- Closes the top of a drone's medical cargo box, which is taken out now and then for cleaning.
- Datum: the box's rear face, x forward, in mm.
- It lies on two side panels, 6 thick, whose outer faces are 154 apart and which run from x 0 to 250. It also lies on a rear panel from x 0 to 6.
- A lift-out door stands across the box at x 232 to 238. It must come straight up, and its top edge lies 6 above the side panels.
- A 16 wide strap runs round the box at x 227 to 243 and holds the door down.
- The wing's underside is 10 above the side panels.
- 20 a year.

The roof only has to close the box, keep the parcel from draughts and take some pull from the strap. Foam sheet does this at very little mass. It is cut by laser as a plain rectangle and glued to the sides and rear panel.

I make it 6 mm thick, so its top is level with the door's and 4 mm of air remains under the wing. It covers the full 154 mm width, which puts glue on the side panels' full thickness.

It stops at x 231.7. That leaves 0.3 mm for the door to slide up, and everything ahead of the door stays open for loading. The strap still bears on the last 4.7 mm of the roof, so it pulls roof and door down together.

The model, in CadQuery:

```python
"""Cargo box roof. x = 0 is the box's middle, 125 ahead of its rear face; z = 0 is the middle of the sheet's thickness.
BOX_X and DOOR_X are the places of the box's middle and the door's, forward from the wing's leading edge."""

import cadquery as cq

SEAM = 0.3
BOX_SIZE = (250, 154, 141)
BOX_WALL = 6
BOX_X = -97
DOOR_X = 13

DOOR_SLOT = DOOR_X - BOX_X - (BOX_WALL + 2 * SEAM) / 2
REAR = -BOX_SIZE[0] / 2

result = (
    cq.Workplane("XY", origin=(REAR, 0, 0))
    .box(DOOR_SLOT - REAR, BOX_SIZE[1], BOX_WALL, centered=(False, True, True))
)
```
